At a robot's elbow, this hollow body turns the corner between the joint and the forearm. No motor sits inside, only wires.

Datum: the barrel's axis (z, toward the lid) crosses the forearm's axis (x).

- Elbow flange: seats at z −56, facing −z. Forearm flange: seats at x 63.
- Both have a Ø111.8 register, 4.5 mm deep, and ten M4 screws on a 50 mm radius, in 30° steps, that enter up to 7.5 mm at 3 N·m. Each has a 3 mm stop pin in the ring's first gap (toward +x at the elbow, −z at the forearm), 5 mm deep, and opposite it an M2.5 radial screw 2.2 mm outward of the seat.
- Lid: Ø116 rim, sloping 18°, z 45.5 at the axis, highest at the forearm. It stands at z 62.1 on four 40 mm pillars with 8 mm M3 studs, radius 47, at 45° to x.

Three 2 mm wires with plugs pass through. Worst moment 221 N·m. IP54. 3,000 yearly.

A hollow corner with two flanges at right angles would waste most of a solid block, so it is die-cast in A380. Both seats are milled afterwards, the holes drilled in a jig, and the outside powder coated.

The outside is Ø116, like its neighbours. The barrel's wall runs from 4.9 mm at the floor to under 4 mm at the rim, because the core needs 1.1° of draft to come out.

Behind the elbow's seat the web is only 4 mm thick. Bosses 7 mm wide rise behind the screws to 12.5 mm from the seat, which closes the 10 mm deep M4 holes. Elsewhere the metal stays thin. A Ø58 opening lets wires and plugs through.

Ten M4 screws at 3 N·m clamp with 3.75 kN each. By friction they hold 10 × 3750 × 0.05 × 0.15 = 281 N·m, against 221.

A 2 mm lip, 4.4 mm high, centres each flange. The pillars stand on posts that end at z 22.1.

The part in CadQuery (millimetres):

```python
"""Elbow counterpart."""

import cadquery as cq
from math import cos, hypot, radians, sin, sqrt, tan

WRIST_OFFSET = 163.9  # J1 to J5, sideways
PITCH = {3: 0.5, 4: 0.7}
CLEARANCE = {2.5: 2.7}
WASHER = {3: (7, 0.5)}  # ISO 7089: outside, thickness
COUPLING_ANGLES = [side * a for side in (1, -1) for a in range(30, 151, 30)]
PILOT = 4.5  # depth of a port's recess
LIP = 2  # wall round that recess
KEY_PLATE = 6.5
STOP_PIN = (3, 8, 5, 2.98)  # diameter, length, depth in its hole, reamer
ALIGN_SCREW, ALIGN_AT = 2.5, 2.2
ALIGN_SPOT = (5.5, 0.8)  # the seat of its head in a casting: diameter, depth
WALL = 3
WEB = 4  # wall behind the gear
RIM_WALL = RIB = 2.5
DRAFT, DEEP_DRAFT, RIB_DRAFT = 1.5, 1.1, 2
STOCK = 0.5
PILLARS = {"Lower": (18, 8, 10), "Middle": (18, 0, 0), "Upper": (7, 6, 0), "Long": (40, 8, 0)}  # M3: body, stud below, stud above; 0 is a tapped end
HEAT_PLATE = 3
BOARD = 1.6
GUIDE_PLATE = 1
HEAT_AT = PILLARS["Lower"][0]
BOARD_AT = HEAT_AT + HEAT_PLATE + WASHER[3][1]  # the pillars clamp the board on washers, which squeezes the pad by a sixth
PARTS_AT = BOARD_AT + BOARD
GUIDE_AT = PARTS_AT + PILLARS["Middle"][0]
LID_AT = GUIDE_AT + GUIDE_PLATE + PILLARS["Upper"][0]

# The medium joint. Its origin is where the port's axis crosses the joint's, with z toward the lid and x out of the port.
R = 58  # barrel and port
OUT = 71.8  # to the face of the output flange
PORT = 63  # to the seat in the port
TOP = 72  # to the top of the lid
RIM = 45.5  # to the middle of the slanted rim
SLANT = 18
SEAM = 11  # from the flange face to the barrel
MOTOR_DECK = 13
BOLT = (4, 14, 50)  # coupling: thread, length, radius
LID_ANGLES = (45, 135, 225, 315)
LID_RADIUS = 47
GEAR_R = 55
STATOR = 85
SLEEVE_R = STATOR / 2 + WALL
RISER = (SLEEVE_R + R - WALL) / 2  # where the wires climb from the port
PORT_BOSS = 7  # width round a coupling thread

LARGE_OUT, LARGE_PORT = 93, 83
SMALL_OUT, SMALL_PORT = 65.7, 50
ELBOW_SEAT = LARGE_OUT + LARGE_PORT + SMALL_OUT + SMALL_PORT - WRIST_OFFSET - OUT  # forearm axis to J3's flange
ELBOW_DECK = MOTOR_DECK + LID_AT - PILLARS["Long"][0]
ELBOW_END = -ELBOW_SEAT - PILOT
ELBOW_FACE = cq.Plane((0, 0, -ELBOW_SEAT), (-1, 0, 0), (0, 0, -1))
PORT_PLANE = cq.Plane((PORT, 0, 0), (0, 0, 1), (1, 0, 0))


def polar(radius, angle, z=0):
    return cq.Vector(radius * cos(radians(angle)), radius * sin(radians(angle)), z)


def lean(depth, draft=DRAFT):
    """How far a drafted wall moves over that depth."""
    return depth * tan(radians(draft))


def turned(*corners):
    """A round piece from its half section. A corner is (radius, z)."""
    return cq.Workplane("XZ").polyline(corners).close().revolve(360, (0, 0, 0), (0, 1, 0))


def bore(d, full, drill, depth):
    """A hole down from the origin: its size and full-size depth, then those of the drill."""
    return turned((0, 0.5), (d / 2, 0.5), (d / 2, -full), (drill / 2, -full), (drill / 2, -depth), (0, -depth - 0.3 * drill))


def tapped(d, length):
    """A blind thread for a screw that enters by that length."""
    pitch = PITCH[d]
    return bore(d, length + 1.75 * pitch, round(d - pitch + 0.01, 1), length + 3.5 * pitch)


def port_neck():
    """The port and its blend: a loft from the round mouth to a saddle just under the barrel's skin."""
    low, high = OUT - SEAM - 0.8, R + 3

    def point(angle, t):
        s, c = sin(radians(angle)), cos(radians(angle))
        y = (R - 0.12) * s * (1 - 0.22 * c * c)
        foot = cq.Vector(sqrt((R - 0.06) ** 2 - y * y), y, ((high + low) / 2 + (high - low) / 2 * c) * c * (1 + 0.3 * s * s))
        corner = cq.Vector(R * (hypot(c, 0.3 * s) - 0.05 * s * s), R * s, R * c)
        mouth = cq.Vector(PORT - 0.3, R * s, R * c)
        return mouth * (1 - t) ** 2 + corner * (2 * t * (1 - t)) + foot * t**2

    rows = [[point(7.5 * k, step / 4) for k in range(48)] for step in range(5)]
    rows = [
        [cq.Vector(PORT + PILOT + STOCK, p.y, p.z) for p in rows[0]],
        *rows,
        [cq.Vector(0, 0.9 * p.y, p.z) for p in rows[-1]],
    ]
    rings = [
        cq.Wire.assembleEdges([cq.Edge.makeSpline(row, periodic=True, parameters=list(range(49)))])
        for row in rows
    ]
    walls = [
        face
        for run in (rings[:2], rings[1:-1], rings[-2:])
        for face in cq.Solid.makeLoft(run, len(run) == 2).Faces()
        if face.geomType() != "PLANE"
    ]
    ends = [cq.Face.makeFromWires(rings[0]), cq.Face.makeFromWires(rings[-1])]
    return cq.Solid.makeSolid(cq.Shell.makeShell(walls + ends))


def housing_skin(end):
    side = R + 1
    rise = side * tan(radians(SLANT))
    above_rim = (
        cq.Workplane("XZ")
        .polyline([(-side, RIM - rise), (side, RIM + rise), (side, TOP + 20), (-side, TOP + 20)])
        .close()
        .extrude(side, both=True)
    )
    return (
        cq.Workplane("XY", origin=(0, 0, end - STOCK))
        .circle(R)
        .extrude(TOP - end)
        .rotate((0, 0, 0), (0, 0, 1), 180)
        .cut(above_rim)
        .union(cq.Workplane(obj=port_neck()))
    )


def radial_ribs(inner, outer, width, top, bottom, angles, draft=DRAFT):
    """Round-ended ribs that widen from their top down."""
    foot = width + 2 * lean(top - bottom, draft)
    rib = (
        cq.Workplane("XY", origin=(0, 0, bottom))
        .center((inner + outer) / 2, 0)
        .slot2D(outer - inner + foot, foot)
        .extrude(top - bottom, taper=draft)
    )
    return cq.Compound.makeCompound([rib.rotate((0, 0, 0), (0, 0, 1), a).val() for a in angles])


def port_core():
    """The ribbed pockets in a port, its slot-shaped wire channel and its recess, as cast."""
    floor, inside, channel, radius = round(0.36 * R) - PORT, R - WALL - 0.3, round(R / 3), BOLT[2]
    core = turned((0, floor), (inside - lean(-floor, DEEP_DRAFT), floor), (inside, STOCK), (0, STOCK))
    core = core.cut(radial_ribs(radius, R, PORT_BOSS, 1, floor - 1, COUPLING_ANGLES, DEEP_DRAFT))
    core = core.cut(radial_ribs(radius, R, 2 * STOP_PIN[0], 1, floor - 1, [180]))
    for a in range(60, 301, 30):
        core = core.cut(radial_ribs(channel / 2, radius, RIB, 1, floor - 1, [a]))
    core = core.cut(radial_ribs(0, R, channel + 2 * RIB, 1, floor - 1, [0]))

    barrel = (
        cq.Workplane("YZ", origin=(0, 0, -PORT))
        .circle(max(R - 1, GEAR_R + RIB))
        .extrude(1.5 * R, both=True)
    )
    reach = inside - 1 - channel / 2
    wire_channel = (
        cq.Workplane(cq.Plane((reach / 2, 0, 1), (1, 0, 0), (0, 0, -1)))
        .slot2D(reach + channel, channel)
        .extrude(PORT + 1 - RISER, taper=RIB_DRAFT)
    )
    recess = turned((0, STOCK), (R - LIP - STOCK - 0.3, STOCK), (R - LIP - STOCK + 0.1, PILOT + 2), (0, PILOT + 2))
    core = core.cut(barrel).union(wire_channel).union(recess)
    return core.val().moved(PORT_PLANE.location)


def elbow_cores():
    floor, eye = WEB - ELBOW_SEAT, R / 2
    seat = -ELBOW_SEAT - STOCK
    recess = turned(
        (0, ELBOW_END - 2),
        (R - LIP - STOCK + 0.1, ELBOW_END - 2),
        (R - LIP - STOCK - 0.3, seat),
        (eye + 0.4, seat),
        (eye, floor),
        (0, floor),
    )
    room = (
        turned((0, floor), (R - RIM_WALL - lean(TOP - floor, DEEP_DRAFT), floor), (R - RIM_WALL, TOP), (0, TOP))
        .faces("<Z")
        .edges()
        .fillet(1.5)
        .cut(radial_ribs(BOLT[2], R, 7, floor + 8.5, floor - 1, COUPLING_ANGLES))
        .cut(radial_ribs(BOLT[2], R, 6, floor + 4, floor - 1, [0]))
        .cut(radial_ribs(LID_RADIUS, R, 5.5, ELBOW_DECK, floor - 1, LID_ANGLES, DEEP_DRAFT))
    )
    return recess.val(), room.val(), port_core()


def elbow_casting():
    casting = housing_skin(ELBOW_END)
    for core in elbow_cores():
        casting = casting.cut(core)
    return casting


def cut_seat(casting, seat):
    """Machines the receiving half of a coupling: recess and lip, ten threads, the stop pin's hole and the alignment screw's."""
    d, length, radius = BOLT
    lip = PILOT - 0.1
    recess = turned(
        (0, 0),
        (0, PILOT + 2),
        (R + 0.5, PILOT + 2),
        (R + 0.5, lip),
        (R - LIP + 0.4, lip),
        (R - LIP, lip - 0.4),
        (R - LIP, 0),
    )
    side = cq.Workplane("YZ", origin=(R, 0, ALIGN_AT))
    spot = side.circle(ALIGN_SPOT[0] / 2).extrude(ALIGN_SPOT[1], both=True)
    alignment = (
        cq.Workplane("YZ", origin=(R, 0, ALIGN_AT))
        .circle(CLEARANCE[ALIGN_SCREW] / 2)
        .extrude(-LIP - 0.5)
    )
    thread = tapped(d, length - KEY_PLATE)
    pin = bore(STOP_PIN[3], STOP_PIN[2], round(STOP_PIN[3] - 0.2, 1), STOP_PIN[2] + 1)
    holes = [thread.translate(polar(radius, a)).val() for a in COUPLING_ANGLES]
    holes.append(pin.translate(polar(radius, 180)).val())
    for tool in (recess.val(), spot.val(), alignment.val(), cq.Compound.makeCompound(holes)):
        casting = casting.cut(cq.Workplane(obj=tool.moved(seat.location)))
    return casting


counterpart = elbow_casting()
counterpart = cut_seat(counterpart, ELBOW_FACE)
counterpart = cut_seat(counterpart, PORT_PLANE)

pillar_thread = tapped(3, PILLARS["Long"][1])
for a in LID_ANGLES:
    counterpart = counterpart.cut(pillar_thread.translate(polar(LID_RADIUS, a, ELBOW_DECK)))

result = counterpart
```
